A small billiard table needs something under each of its six holes to catch the balls.
- The holes are 60 mm across, in a wooden bed 9 mm thick. At the corners their centres are 36 mm from both walls of the base; at the middle of the long sides, 33 mm from one wall.
- One shape must serve all six places.
- It must hold at least three 32 mm balls, which players take out by hand from above.
- The base's walls reach 65 mm below the bed. Folded legs, 2 to 18 mm from the long walls, pass under the bed and slope away from it: they are 54 mm down at the near edge of the middle holes, and 50 mm at two corner holes.
- Load: a few light balls, dropped in.
- It is fitted from below before the box is closed. 120,000 a year.

Three 32 mm balls side by side need a circle of 69 mm. The cup is 76 mm wide inside at its rim and about 73 mm at its floor, so they lie in one layer. Its axis is meant to stand 41 mm from the walls. The outside is 80 mm across, which leaves 1 mm to the wall, and the mouth still covers the whole hole: at the middle places the hole's far edge is 8 + 30 = 38 mm from the cup's axis, just its radius.

It is 50 mm deep, and its well-rounded floor edge just clears the folded legs.

At this number it is moulded in polypropylene, which takes knocks. The wall is 2 mm, and the sides taper by 1.5 mm so that it leaves a plain two-plate mould. Two ears, 2.5 mm thick, take small screws up into the bed. They stand at 45 degrees to either side of the cup's inward direction, which keeps them clear of the walls in a corner as well as at a side.

The model, in OpenSCAD:

```openscad
/*
Pocket, drawn upside down: z runs down from its rim, which lies against the
bed's underside at z = 0; +x points inward, away from the walls.
*/

$fn = 180;
eps = 0.01;

SHELL = 2.5;
CUP_D = 76;
CUP_H = 50;
CUP_WALL = 2;
CUP_EAR = 48;

// below: how far the wall runs on past the rim
module cup(inset, below = 0) {
    r = CUP_D / 2 + CUP_WALL - inset;
    h = CUP_H - inset;
    fillet = 12 - inset;
    slope = 1.5 / h;
    draft = atan(slope);
    cx = r - (h - fillet) * slope - fillet / cos(draft);
    steps = 48;

    rotate_extrude()
        polygon([
            [0, -below],
            [r + below * slope, -below],
            for (i = [0:steps])
                let (a = draft + (90 - draft) * i / steps)
                    [cx + fillet * cos(a), h - fillet + fillet * sin(a)],
            [0, h]
        ]);
}

module slot(length, d) {
    hull()
        for (side = [-1, 1])
            translate([side * (length - d) / 2, 0])
                circle(d = d);
}

module ears() {
    for (a = [-45, 45])
        rotate(a)
            translate([CUP_EAR - 4, 0, 0])
                linear_extrude(SHELL)
                    slot(8 + 11, 11);
}

module ear_holes() {
    for (a = [-45, 45])
        rotate(a)
            translate([CUP_EAR, 0, -eps])
                cylinder(d = 3.2, h = SHELL + 2 * eps);
}

module pocket() {
    difference() {
        union() {
            cup(0);
            ears();
        }
        cup(CUP_WALL, below = eps);
        ear_holes();
    }
}

pocket();
```
